A closed pump impeller needs its inlet-side wall, with a neck that lets water into the eye and runs in a seal. Measure forward, toward the inlet, from the wall's front face.
- Back disc of the impeller: 95 mm diameter; match it.
- Blades: six strips of 0.8 mm sheet, standing on the rear face between about 19.7 and 46.7 mm radius, to be laser welded through the wall.
- Seal ring: bore 36.25 mm, from 2.6 to 5.0 mm forward. Running play is 0.2 to 0.5 mm on diameter.
- The neck passes into a 38 mm hole beyond the ring and may reach 7 mm forward.
- Speed 2,850 rpm, about 0.1 MPa a stage, clean water to 60 °C.
- 80,000 a year.

The wall and its neck come from one piece of 0.8 mm 304. The neck is drawn as a shallow cup whose floor is trimmed off, so there is no joint at the eye. The sheet is thin enough to weld through into the blade edges.

The neck is 36 mm outside, giving 0.25 mm play in the ring, and 34.4 mm inside. It reaches 6 mm forward. Its straight part runs from 1.6 to 5.5 mm, so the whole ring sits on a true cylinder.

The bend into the disc has a 1.6 mm radius on the front face and ends at 19.6 mm radius. The blades therefore start where the sheet has just become flat. The rim is trimmed to 95 mm.

CAD program (OpenSCAD, mm):

```openscad
// Front shroud. The wall's front face is at z = 0, and forward, toward the inlet, is -z.

$fn = 240;

SHEET = 0.8;
IMPELLER_D = 95;
EYE_D = 36;
EYE_L = 6;

floor_z = -EYE_L - 3 * SHEET + 0.5;  // the trim leaves a little of the corner as a lead-in

// centres of the two bends
lead_in = [EYE_D / 2 - 3 * SHEET, floor_z + 3 * SHEET];
flare = [EYE_D / 2 + 2 * SHEET, -2 * SHEET];

function arc(centre, r, from, to, steps = 24) =
    [for (i = [0:steps])
        let (a = from + (to - from) * i / steps)
        centre + r * [cos(a), sin(a)]];

// angle at which the trim at the end of the eye cuts a lead-in of radius r
function trim_angle(r) = asin((-EYE_L - lead_in[1]) / r);

// The half section of the pressing, with a radius at each corner.
module sheet_section() {
    polygon(concat(
        arc(lead_in, 3 * SHEET, trim_angle(3 * SHEET), 0),
        arc(flare, 2 * SHEET, 180, 90),
        [[IMPELLER_D / 2, 0], [IMPELLER_D / 2, SHEET]],
        arc(flare, 3 * SHEET, 90, 180),
        arc(lead_in, 2 * SHEET, 0, trim_angle(2 * SHEET))
    ));
}

module shroud() {
    rotate_extrude() sheet_section();
}

shroud();
```
